This plate sits between a wrist gear and the robot link that it turns. Zero is the link's face, counting up into the joint.

The link has a Ø38 bore, eight M3 threads on Ø64 from 0° and a Ø3 dowel on the same circle at 22.5°. The gear's flange, Ø70 with a Ø48 bore, lies at 4 mm. Eight long M3 screws come down through it into the link. It also has two M3 threads on Ø64 at 112.5° and 292.5°, to keep gear and plate together while the joint is off its link.

A cable tube with a Ø10.035 foot stands in the middle, from −1.5 to 5.5. Gear grease must stay in. A housing stands still around the plate, lined there with a wear sleeve of Ø74.2 bore; a lip ring, 2 mm wide at 1.2 to 3.2, closes the gap against dust and spray.

Peak torque 35 N m. Make it light, as it rides at the end of the arm. 3,000 a year.

With only 4 mm between link and gear, the plate works as a clamped washer. At a friction of 0.15, 35 N m on Ø64 needs 0.9 kN from each of eight M3, so the plate needs no threads of its own. I turn it from 7075-T6: light, yet hard enough under the clamped faces.

A Ø37.96 spigot, 3 mm deep, centres it in the link, and a Ø47.96 step, 1.5 mm high, centres the gear. These two also give the Ø10 H7 seat for the cable tube its length of 7.5 mm.

Two of the ten screw holes are countersunk from the link side. Their screws hold the gear on and lie flush when the joint is mounted.

A face groove 0.62 mm deep, inside the screw circle, takes an O-ring against the grease. The rim is Ø73.4, 0.4 mm clear of the sleeve, and has a groove 1.5 mm deep for the lip ring.

CAD program (CadQuery, mm):

```python
"""Small output flange."""

import math
import cadquery as cq

LEAD = 0.4  # lead-in chamfer
PLAY = 0.04
DOWEL_SLIP = 3.03
O_GROOVE_W = 1
O_GROOVE_DEEP = 0.62
SPIGOT_H = 3
FLANGE_T, FLANGE_PILOT_H, FLANGE_GAP, FLANGE_HOLE, TUBE_FOOT = 4, 1.5, 0.3, 3.5, -2
BRIM_BORE = 48
BRIM_O_RING = 54
HAT_SCREWS = (112.5, 292.5)
HAT_SINK = 6.9
SEAM_GROOVE_DEEP = 1.5
SEAM_GROOVE_W = 2

d = 80  # housing
pilot = 38
screws = 8
circle = 64
seam_groove = 1.2
tube = 12
top = ("6700", 10, 15)  # bearing: name, bore, outside

bore = d - 6
rim = bore - 2 * FLANGE_GAP
groove_d = rim - 2 * SEAM_GROOVE_DEEP
step = 360 / screws
output_angles = [k * step for k in range(screws)]
dowel_angle = step / 2
tube_bore, tube_seat = top[1] - 2, tube - 2
TUBE_SHOULDER = FLANGE_T + FLANGE_PILOT_H


def polar(r, angle):
    return r * math.cos(math.radians(angle)), r * math.sin(math.radians(angle))


def around(circle, angles):
    """Places on a circle of that diameter."""
    return [polar(circle / 2, a) for a in angles]


def chamfered(profile):
    """Corners (diameter, z) or (diameter, z, chamfer) as plain (radius, z) points."""
    corners, points = [cq.Vector(p[0] / 2, p[1]) for p in profile], []
    for k, (p, c) in enumerate(zip(profile, corners)):
        beside = corners[k - 1], corners[(k + 1) % len(corners)]
        points += [c + (n - c).normalized() * p[2] for n in beside] if len(p) > 2 else [c]
    return [(p.x, p.y) for p in points]


SMALL_FLANGE_PROFILE = [
    (pilot - PLAY, -SPIGOT_H, LEAD),
    (pilot - PLAY, 0),
    (rim, 0, 0.3),
    (rim, FLANGE_T, 0.3),
    (BRIM_BORE - PLAY, FLANGE_T),
    (BRIM_BORE - PLAY, TUBE_SHOULDER, LEAD),
    # The bore, from the top down.
    (tube_seat, TUBE_SHOULDER, 0.3),
    (tube_seat, TUBE_FOOT),
    (tube_bore, TUBE_FOOT),
    (tube_bore, -SPIGOT_H, 0.3),
]

part = (
    cq.Workplane("XZ")
    .polyline(chamfered(SMALL_FLANGE_PROFILE))
    .close()
    .revolve(360, (0, 0, 0), (0, 1, 0))
)

seam = (
    cq.Workplane("XY", origin=(0, 0, seam_groove))
    .circle(bore / 2)
    .circle(groove_d / 2)
    .extrude(SEAM_GROOVE_W)
)
o_ring_groove = (
    cq.Workplane("XY", origin=(0, 0, FLANGE_T))
    .circle(BRIM_O_RING / 2 + O_GROOVE_W)
    .circle(BRIM_O_RING / 2)
    .extrude(-O_GROOVE_DEEP)
)
holes = (
    cq.Workplane("XY")
    .pushPoints(around(circle, [*output_angles, *HAT_SCREWS]))
    .circle(FLANGE_HOLE / 2)
    .extrude(FLANGE_T)
)
countersinks = (
    cq.Workplane("XY")
    .pushPoints(around(circle, HAT_SCREWS))
    .eachpoint(lambda loc: cq.Solid.makeCone(HAT_SINK / 2, 0, HAT_SINK / 2).moved(loc))
)
output_dowel = (
    cq.Workplane("XY")
    .pushPoints(around(circle, [dowel_angle]))
    .circle(DOWEL_SLIP / 2)
    .extrude(FLANGE_T)
)

result = part.cut(seam).cut(o_ring_groove).cut(holes).cut(countersinks).cut(output_dowel)
```
